Design the cover that hides the works of a thumb joystick in a hand-held device. Taking the stick's pivot as datum, the stick is a 2 mm square bar that ends 8.4 mm up and swings 14 degrees every way. The panel's round mouth is 11.2 mm wide between 3.9 and 4.5 mm up and widens below to 13.6 mm at 2.4 mm; the joystick's case rises to 1.4 mm. A thumb cap with a 4.8 mm stem goes on the same bar, its foot 6.6 mm up, and rests on this cover. It moves with the stick, indoors and out, 500,000 a year.

A cover that swings inside a fixed mouth keeps an even gap only if it is part of a sphere about the pivot. The cap's foot sets the radius at 6.6 mm, which passes the mouth's edge with 0.2 mm to spare.

It is moulded in PC-ABS with a 1 mm wall and parted at its rim, so a plain two-part mould makes it. Inside, a 4.2 mm boss thickens the crown. It gives the bar a longer square hole, 2.05 mm wide, to be glued in, and its flat top is the seat for the cap.

The rim is cut 3.2 mm above the pivot; at full swing it dips to 1.7 mm, still clear of the case. That has a price: at rest the dome reaches under the mouth's edge, but at full swing a slit of about 0.8 mm opens on one side. It hides the works and is no seal.

CAD program (OpenSCAD, mm):

```openscad
// Joystick dome. z = 0 at the stick's pivot.

$fn = 96;

GLUE = 0.05;
STICK_D = 2;
DOME_R = 6.6;
WALL = 1;
RIM_Z = 3.2;
BOSS_D = 4.2;
BOSS_Z = 4.2;

module dome_profile() {
    intersection() {
        difference() {
            circle(DOME_R);
            circle(DOME_R - WALL);
        }
        translate([0, RIM_Z]) square(DOME_R);
    }
    translate([0, BOSS_Z]) square([BOSS_D / 2, DOME_R - BOSS_Z]);
}

module stick_hole() {
    width = STICK_D + GLUE;
    translate([-width / 2, -width / 2, 3]) cube([width, width, 5]);
}

difference() {
    rotate_extrude() dome_profile();
    stick_hole();
}
```
